- Duct and motor mount of a 60 mm axial fan, 8,500 rpm, air up to 50 °C. Datum: centre of the outlet face; z toward the inlet, y up, x right seen from the inlet.
- Standard outline 60 x 60 x 38 within 0.5, with 4.3 holes on a 50 square. It stands between steel grilles 38.3 apart; 5 mm thread-forming screws hold the two lower holes from the outlet side.
- Impeller: 56 across the tips from z 9 to 33; hub 34 across, from z 5 up.
- Brass bearing tube: 10 across, z 3.2 to 27, grooved at z 9 to 10 and knurled from z 8 to 11. It carries the motor, whose stator starts at z 12.
- Driver board: ring 28.6 across with a 12.8 bore, underside at z 5.6. Four 1 mm leads run from it to the outside.
- A 29 mm label closes the hub's outlet side.
- Latch tab at the left, 15 wide about z 19.15: inner face x −30.3, top y −14.5, pushed inward. Its leaf above, equally wide, needs a stop near the upper left corner, for a thumb's 50 N.
- V-0; 200,000 a year.

The hard part is holding a motor steady on thin arms in the airstream. Glass-filled PBT, V-0, is stiff and can be moulded straight round the brass tube. A sleeve grips the tube over 8.8 mm and fills its groove.

The motor seat is a 2.4 mm plate with a rim, a central boss and eleven ribs between them against rocking. Four struts, 4 mm deep, carry it. Four struts and a five-bladed wheel don't line up all at once. One strut is wider and holds the leads in a groove, under two lips.

The bore widens from 57.2 to 57.8 mm toward the inlet, for draft, so the tip gap stays between 0.65 and 0.9 mm. Struts and ribs draw along the axis; four slides form the outside between the flanges.

Pads of 0.3 mm round the upper holes fill the space to the inlet grille. A pad on the shroud backs the latch tab, and one diagonal rib rises to 33 mm radius to stop the leaf.

The model, in FreeCAD:

```python
"""Fan frame."""

import math

import FreeCAD as App
import Part
from FreeCAD import Vector

DRAFT, PLAY = 1, 0.2
FAN, FAN_DEPTH, FAN_PITCH, FAN_HOLE, FAN_CORNER, FLANGE = 60, 38, 50, 4.3, 3.5, 4
SHEET = 1
INSIDE = FAN_DEPTH + 0.3  # between the grilles
AXIS_Z = 34
TAB_X = -31.3
TAB_H = 19.5
SHROUD_D, BORE, MOUTH = 63, 57.2, 58
SEAT_D, SEAT_T, RIM_T = 32.6, 2.6, 1.6  # motor seat
BRACES, BRACE_W = 12, 1.6  # ribs from boss to rim keep the motor from rocking; the leads' window takes the place of one
BOSS_D, BOSS_H, RECESS_D, SLEEVE_D = 19, 5.6, 16, 12.4  # the sleeve grips the bearing tube up to the stator
STRUTS, STRUT_W, WIRE_ANGLE = 4, 2, 240
CHANNEL_W = 2.4
CHANNEL_H = 3.1
WIRE_R = 12.2
WIRE_PITCH = 2.2
KEEPER_L, KEEPER_W, KEEPER_T, KEEPERS = 2.4, 1.3, 0.8, [(19.5, 1), (25.5, -1)]  # lips over the leads: radius, side
PROP_W, PROP_H = 2.4, 3.5  # a pad on the shroud backs the top of the latch's tab
CREST_R, CREST_L = 33, 15  # the rib behind the latch rises to meet the leaf's step when the thumb presses on
PAD_D = 6.5  # pads round the upper holes reach the front grille
LABEL_D = 29
LABEL_Z = 0.2
TUBE_D, TUBE_BORE, TUBE_Z, TUBE_TOP = 10, 7, 3.2, 27
TUBE_SEAT = 8.02  # the bearings slip in, with retaining compound
GROOVE_D = 9.2
GROOVE_Z = 9
GROOVE_W = 1
BEARING_W = 4
STATOR_Z = 12


def polygon(points):
    """A flat face with the given corners."""
    return Part.Face(Part.makePolygon(points + points[:1]))


def turned(*points):
    """Revolves an outline of (radius, z) points."""
    return polygon([Vector(r, 0, z) for r, z in points]).revolve(Vector(0, 0, 0), Vector(0, 0, 1), 360)


def about_z(body, angle):
    """Turns a body about the fan's axis."""
    return body.rotated(Vector(0, 0, 0), Vector(0, 0, 1), angle)


def slab(points, thickness):
    """Extrudes an outline of (x, z) points, half to each side of the XZ plane."""
    return polygon([Vector(x, -thickness / 2, z) for x, z in points]).extrude(Vector(0, thickness, 0))


def bar(start, length, z, height, bottom, top):
    """A bar along X, as wide as given at its bottom and top."""
    section = [
        Vector(start, -bottom / 2, z), Vector(start, bottom / 2, z),
        Vector(start, top / 2, z + height), Vector(start, -top / 2, z + height),
    ]
    return polygon(section).extrude(Vector(length, 0, 0))


def rounded(box, radius):
    """Rounds the upright edges of a box."""
    height = box.BoundBox.ZLength
    return box.makeFillet(radius, [edge for edge in box.Edges if edge.BoundBox.ZLength > height / 2])


def make_prop():
    """The tab's prop, which flares towards the shroud, with conical corners."""
    length = FAN / 6
    flare = length * math.tan(math.radians(DRAFT))
    y, z = PROP_H / 2, PROP_W / 2
    across = polygon([
        Vector(0, -y, -z), Vector(0, y, -z), Vector(length, y + flare, -z), Vector(length, -y - flare, -z),
    ]).extrude(Vector(0, 0, PROP_W))
    along = slab([(0, -z), (0, z), (length, z + flare), (length, -z - flare)], PROP_H)
    corners = []
    for corner, outwards in (
        (Vector(0, y, z), Vector(0, flare, 0)),
        (Vector(0, -y, z), Vector(0, 0, flare)),
        (Vector(0, -y, -z), Vector(0, -flare, 0)),
        (Vector(0, y, -z), Vector(0, 0, -flare)),
    ):
        end = corner + Vector(length, 0, 0)
        corners.append(polygon([corner, end, end + outwards]).revolve(corner, Vector(1, 0, 0), 90))
    prop = across.fuse([along] + corners)
    return prop.translated(Vector(TAB_X + SHEET, TAB_H - AXIS_Z - PROP_H / 2, FAN_DEPTH / 2))


def frame_outside():
    """Flanges, shroud, its four ribs and the tab's prop, before the bore is cut."""
    thin = FLANGE - 0.4
    outside = rounded(Part.makeBox(FAN, FAN, FAN_DEPTH, Vector(-FAN / 2, -FAN / 2, 0)), FAN_CORNER)
    outside = outside.cut(turned((SHROUD_D / 2, FLANGE), (0.75 * FAN, thin), (0.75 * FAN, FAN_DEPTH - thin), (SHROUD_D / 2, FAN_DEPTH - FLANGE)))
    rib = Part.makeBox(2, 1, FAN_DEPTH, Vector(SHROUD_D / 2 - 1, -0.5, 0))
    ribs = [about_z(rib, angle) for angle in (45, 135, 225, 315)]
    middle = FAN_DEPTH / 2
    crest = slab(
        [
            (SHROUD_D / 2, middle - CREST_L / 2 - 3), (CREST_R, middle - CREST_L / 2),
            (CREST_R, middle + CREST_L / 2), (SHROUD_D / 2, middle + CREST_L / 2 + 3),
        ],
        1,
    )
    return outside.fuse(ribs).fuse(about_z(crest, 135)).fuse(make_prop())


def over_keepers(start, height):
    """A block on each lip's outline."""
    blocks = []
    for radius, side in KEEPERS:
        y = side * (CHANNEL_W - KEEPER_W) / 2
        block = Part.makeBox(KEEPER_L, KEEPER_W, height, Vector(radius - KEEPER_L / 2, y - KEEPER_W / 2, start))
        blocks.append(about_z(block, WIRE_ANGLE))
    return blocks


def wire_channel():
    """The leads' way: a window under the board, a groove along one strut, and a notch in the flange."""
    window = rounded(Part.makeBox(3.6, 4 * WIRE_PITCH, CHANNEL_H, Vector(WIRE_R - 1.8, -2 * WIRE_PITCH, 0)), 1)
    groove = Part.makeBox(FAN / 2, CHANNEL_W, CHANNEL_H, Vector(WIRE_R, -CHANNEL_W / 2, 0))
    notch = Part.makeBox(6, CHANNEL_W, FLANGE, Vector(SHROUD_D / 2 + 0.1, -CHANNEL_W / 2, 0))
    return about_z(window.fuse([groove, notch]), WIRE_ANGLE)


def make_tube():
    """The bearing tube, to be cut from the frame. Its groove is modelled; its knurl is not."""
    outside, seat, bore = TUBE_D / 2, TUBE_SEAT / 2, TUBE_BORE / 2
    return turned(
        (seat, TUBE_Z), (outside, TUBE_Z), (outside, GROOVE_Z), (GROOVE_D / 2, GROOVE_Z), (GROOVE_D / 2, GROOVE_Z + GROOVE_W), (outside, GROOVE_Z + GROOVE_W),
        (outside, TUBE_TOP - 0.3), (outside - 0.3, TUBE_TOP), (seat, TUBE_TOP), (seat, TUBE_TOP - BEARING_W), (bore, TUBE_TOP - BEARING_W),
        (bore, TUBE_Z + BEARING_W), (seat, TUBE_Z + BEARING_W),
    )


seat, boss, recess, sleeve, label, inlet = SEAT_D / 2, BOSS_D / 2, RECESS_D / 2, SLEEVE_D / 2, LABEL_D / 2 + PLAY, FAN_DEPTH - FLANGE
duct = turned((0, 0), (SHROUD_D / 2, 0), (BORE / 2, FLANGE), (BORE / 2 + 0.3, inlet), (SHROUD_D / 2, FAN_DEPTH), (0, FAN_DEPTH))
flats = slab(
    [(x * (MOUTH / 2 + flare), z) for x in (1, -1) for flare, z in ((0.1, 0), (0, FLANGE), (0, inlet), (0.1, FAN_DEPTH))[::x]],
    2 * FAN,
)
duct = duct.common(flats).common(about_z(flats, 90))

frame = frame_outside().cut(duct)
pads = [
    Part.makeCylinder(PAD_D / 2, INSIDE - FAN_DEPTH, Vector(x, FAN_PITCH / 2, FAN_DEPTH))
    for x in (-FAN_PITCH / 2, FAN_PITCH / 2)
]
holes = [
    Part.makeCylinder(FAN_HOLE / 2, INSIDE, Vector(x, y, 0))
    for x in (-FAN_PITCH / 2, FAN_PITCH / 2)
    for y in (-FAN_PITCH / 2, FAN_PITCH / 2)
]
frame = frame.fuse(pads).cut(holes)

motor_seat = turned(
    (recess + 0.1, LABEL_Z), (label, LABEL_Z), (label, 0), (seat - 0.1, 0), (seat, FLANGE), (seat - RIM_T, FLANGE), (seat - RIM_T - 0.1, SEAT_T),
    (boss + 0.1, SEAT_T), (boss, BOSS_H), (sleeve + 0.1, BOSS_H), (sleeve, STATOR_Z), (0, STATOR_Z), (0, TUBE_Z), (recess, TUBE_Z),
)
frame = frame.fuse(motor_seat).cut(Part.makeCylinder(GROOVE_D / 2, FAN_DEPTH))
brace_h = FLANGE - SEAT_T
brace_top = BRACE_W - 2 * brace_h * math.tan(math.radians(DRAFT))
brace = bar(boss - RIM_T / 2, seat - boss, SEAT_T, brace_h, BRACE_W, brace_top)
frame = frame.fuse([about_z(brace, WIRE_ANGLE + k * 360 / BRACES) for k in range(1, BRACES)])
for k in range(STRUTS):
    width = STRUT_W + (CHANNEL_W if k == 0 else 0)
    strut = bar(seat - 0.6, SHROUD_D / 2 - seat + 0.6, 0, FLANGE, width - 0.2, width)
    frame = frame.fuse(about_z(strut, WIRE_ANGLE + k * 360 / STRUTS))
frame = frame.cut(wire_channel())
frame = frame.fuse(over_keepers(0, KEEPER_T))
frame = frame.cut(over_keepers(KEEPER_T, FLANGE))
frame = frame.cut(make_tube())

result = frame.removeSplitter()
Part.show(result)
```
